The camera on a robot's wrist needs a front plate that holds its zoom unit and its window. The plate closes a housing 64 mm wide and 86 high, its corners bevelled by 5 mm and rounded by 3, with four M3 threads at 24.5 mm to each side of the centre and 35.5 above and below; the zoom unit sits behind it on the centre, with four M3 threads on a 58 mm circle at 45 degrees and a lens ring 34 mm across that stands 3 mm into the plate, and looks through a glass disc of 46 x 2 mm. It works in sun, rain and a hose jet, and bears only the unit's 140 g and an occasional knock. Make 50 a year.

The glass must lie parallel to the zoom unit and be sealed, so one flat plate locates both. I mill it from 6061-T6, 8 mm thick, to the housing's outline.

A 38 mm opening lets the lens see out. Round it a recess of 48 mm, 3 deep, takes the glass and a ring of glue, with the pane 1 mm below the face. That leaves a ledge 4 mm wide under the glass. The zoom unit's screw heads are sunk 3 mm and lie flush. The corner screws are sunk 2 mm and hold through the other 6. The plate has no groove for a seal, so flange sealant goes on the housing's rim and under the heads of the zoom unit's screws; without it the hose jet gets in there.

A brow 36 mm wide and 4 thick stands 8 mm out above the window, against high sun and drips. It is milled from the same block, so it can't come loose. The outer edge has a 1.5 mm chamfer.

The part in CadQuery (millimetres):

```python
"""Arm camera bezel. Its back is z = 0, and -y is up."""

import math
import cadquery as cq


def polar(r, angle):
    return r * math.cos(math.radians(angle)), r * math.sin(math.radians(angle))


def circle_of(count, pcd):
    """A bolt circle that straddles its axes."""
    return [polar(pcd / 2, 360 * (k + 0.5) / count) for k in range(count)]


def grid(us, vs):
    return [(u, v) for u in us for v in vs]


def corners(u, v):
    return grid((-u, u), (-v, v))


CLEAR = {2: 2.4, 3: 3.4, 4: 4.5, 5: 5.5, 6: 6.6, 8: 9}
HEAD = {2: 3.8, 3: 5.5, 4: 7, 5: 8.5, 6: 10, 8: 13}
PANE_D = 46
BEZEL_T = 8
ZOOM_BOLTS = circle_of(4, 58)
ARM_EYE_SIZE = (106, 64, 86)
ARM_EYE_BOLTS = corners(24.5, 35.5)


def both_sides(half):
    return [*half, *((-u, v) for u, v in reversed(half))]


def counterbored(body, d, points, sunk):
    head = HEAD[d] + (1 if d > 2 else 0.4)
    return body.copyWorkplane(cq.Workplane("XY", origin=(0, 0, BEZEL_T))).pushPoints(points).cboreHole(CLEAR[d], head, sunk)


def zoom_window(body):
    """Through a bezel whose back is z = 0: the pane's recess, and the zoom block's four screws."""
    body = body.cut(cq.Workplane("XY").circle(38 / 2).extrude(BEZEL_T))
    body = body.cut(cq.Workplane("XY", origin=(0, 0, BEZEL_T - 3)).circle((PANE_D + 2) / 2).extrude(3))
    return counterbored(body, 3, ZOOM_BOLTS, 3)


def arm_eye_outline():
    _, w, h = ARM_EYE_SIZE
    return both_sides([(w / 2 - 5, -h / 2), (w / 2, 5 - h / 2), (w / 2, h / 2 - 5), (w / 2 - 5, h / 2)])


bezel = (
    cq.Workplane("XY")
    .polyline(arm_eye_outline())
    .close()
    .extrude(BEZEL_T)
    .edges("|Z")
    .fillet(3)
    .faces(">Z")
    .edges()
    .chamfer(1.5)
)

# a brow against sun and rain
brow = cq.Workplane("XY", origin=(0, -38, BEZEL_T)).rect(36, 4).extrude(8).edges("|Z").fillet(1.5)

bezel = zoom_window(bezel.union(brow))
result = counterbored(bezel, 3, ARM_EYE_BOLTS, 2)
```
